Two angular contact bearings sit in tandem at the nose of a 24,000 rpm spindle and must share their load equally. This part keeps their outer rings apart.

It slides into a 72 mm steel bore (H5) and stands still. The outer rings' side faces are 72 mm outside and as much as 67 mm inside. Within it turns the inner rings' own spacer, 56 mm in diameter and 26 mm long; the two lengths must agree within a few microns. The lower bearing's share of an 800 N preload passes through, along with the clamping force of a screwed cover. The bearings are greased for life, so nothing may shed particles. We need 400 a year.

Equal length is the whole job: if this ring and the inner spacer differ, one bearing takes most of the load. I make it a plain ring in 100Cr6, turned, hardened, and ground to 26 mm together with its partner. Hardened faces hold that length under repeated clamping.

The outside is 71.94 mm, so it slides into the 72 mm bore by hand and leaves location to the bearings. The bore is 65 mm. That supports the full width of the outer rings' narrower faces and leaves 4.5 mm of radial clearance around the turning spacer. The wall is about 3.5 mm, ample for an axial load of a few hundred newtons plus the cover's clamp. There are no holes or grooves to distort in hardening.

CAD program (CadQuery, mm):

```python
"""Outer spacer."""

import cadquery as cq

FRONT_BEARING = (50, 72, 12, 6.35, 21)
SPACER_H = 26
NOSE_BORE_R = FRONT_BEARING[1] / 2

result = cq.Workplane("XY").circle(NOSE_BORE_R - 0.03).circle(32.5).extrude(SPACER_H)
```
